This cross shaft joins a small knob on the left of a microscope's stage to the pinion that raises the condenser. From the stage's middle plane, two aluminium cheeks with 4.1 mm holes have their outer faces 34 mm to each side. The pinion, bored 4.03 mm, sits at the middle and grips with an M3 set screw 4.8 mm to the right; the knob's 4.05 mm bore starts 34.5 mm to the left and is 12 mm deep. A wave washer between knob and left cheek pulls the shaft to the left with 30 N, and it must stay in place. The pinion has to be held between the cheeks while the shaft goes in from one side. A student's 20 N on the 12 mm knob puts 120 N mm on the shaft and 28 N across its middle. Yearly need: 4,000, for rooms at 5 to 40 °C.

Because the shaft must slide through both cheeks and the pinion, it has one diameter, 4 mm, and no shoulder. That makes it a length of bar, sawn to 81.5 mm and ground.

A groove of 3.2 mm diameter outside the right cheek takes a spring clip, which holds against the washer's 30 N. The groove starts 0.2 mm inside the cheek's outer face, so the clip can always bear on the cheek.

Under the pinion's set screw a flat is ground 0.3 mm deep and 4.4 mm long. The screw then can't slip round, and any burr it raises stays below the shaft's surface, so the pinion still comes off. The left end stops 1.5 mm short of the bottom of the knob's bore.

Between the cheeks, 28 x 68/4 = 476 N mm bends the shaft; over the flat's 5.7 mm³ that is 84 MPa. Free-cutting steel is strong enough, and blackening protects it lightly.

CAD program (CadQuery, mm):

```python
"""Lift shaft."""

import cadquery as cq

GUSSET = 34

LIFT_SHAFT, CLIP_GROOVE = (4, -GUSSET - 2.5, GUSSET + 11), (3.2, -GUSSET - 0.65, 0.2 - GUSSET)  # diameter and ends
LIFT_FLAT = (1.7, -7, -2.6)

d, z0, z1 = LIFT_SHAFT
shaft = cq.Workplane("XY", origin=(0, 0, z0)).circle(d / 2).extrude(z1 - z0)

d, z0, z1 = CLIP_GROOVE
groove = cq.Workplane("XY", origin=(0, 0, z0)).circle(5 / 2).circle(d / 2).extrude(z1 - z0)

y0, z0, z1 = LIFT_FLAT
flat = cq.Workplane("XY", origin=(0, y0, z0)).box(4, 3 - y0, z1 - z0, centered=(True, False, False))

result = shaft.cut(groove).cut(flat)
```
